Join a drone's leg to its skid. The leg is a carbon tube of 22 mm that ends 11 mm above the skid's axis. The skid is a carbon tube of 18 mm and 316 mm long, which runs through at a right angle to the leg, with the leg at its middle. Both stay joined for life, and the skid is lined up on the aircraft during assembly.

Foam sleeves of 40 mm diameter go on either side and carry the aircraft on the ground. They leave you up to 80 mm of skid, and your part must not reach the ground before they do.

A hard landing puts 165 N on the leg, straight down, while the leg leans 26° outward. It may come on one foam only, whose middle is 70 mm from the leg's axis.

Wet grass, gravel, -20 to 45 °C. We need 400 a year.

Two crossing bores in one body would need a mould with slides, which 400 a year hardly justifies. Powder printing in PA12 makes the shape directly, and the nylon is tough enough for gravel.

The bores are 18.3 and 22.3 mm. The 0.3 mm of play leaves a film for adhesive and lets the skid be turned true before it cures. The leg sits 25 mm deep, on a floor just above the skid.

Landing on one foam is the worst case: 165 × cos 26° × 70 mm = 10.4 N m. The collar around the leg is 25.8 mm across. If it had to carry that without help from the carbon tube inside, it would see 10,400 / 745 = 14 MPa.

The sleeve around the skid is 40 mm long and 22.5 mm across, well inside the foam's 40 mm. Between sleeve and collar the body blends through ellipses that are longest along the skid, where the bending acts.

The part in CadQuery (millimetres):

```python
"""Skid tee."""

import cadquery as cq

STRUT_D = 22
SKID_D = 18
TEE_L = 40
STRUT_Z = (11, 267)
PRINT_PLAY = 0.3


def ellipse(z, x_radius, y_radius):
    """An elliptical section at a height."""
    return cq.Workplane("XY", origin=(0, 0, z)).ellipse(x_radius, y_radius).val()


tee = cq.Workplane(
    obj=cq.Solid.makeLoft(
        [ellipse(1, 10.5, 18), ellipse(10, 12.8, 15), ellipse(17, 13, 13.01)]
    )
)
strut_boss = cq.Workplane("XY", origin=(0, 0, 16)).circle(25.8 / 2).extrude(20)
skid_boss = (
    cq.Workplane("XZ", origin=(0, TEE_L / 2, 0))
    .circle((SKID_D + 4.5) / 2)
    .extrude(TEE_L)
)
skid_bore = (
    cq.Workplane("XZ", origin=(0, TEE_L / 2, 0))
    .circle((SKID_D + PRINT_PLAY) / 2)
    .extrude(TEE_L)
)
strut_bore = (
    cq.Workplane("XY", origin=(0, 0, STRUT_Z[0]))
    .circle((STRUT_D + PRINT_PLAY) / 2)
    .extrude(30)
)

result = tee.union(strut_boss).union(skid_boss).cut(skid_bore).cut(strut_bore)
```
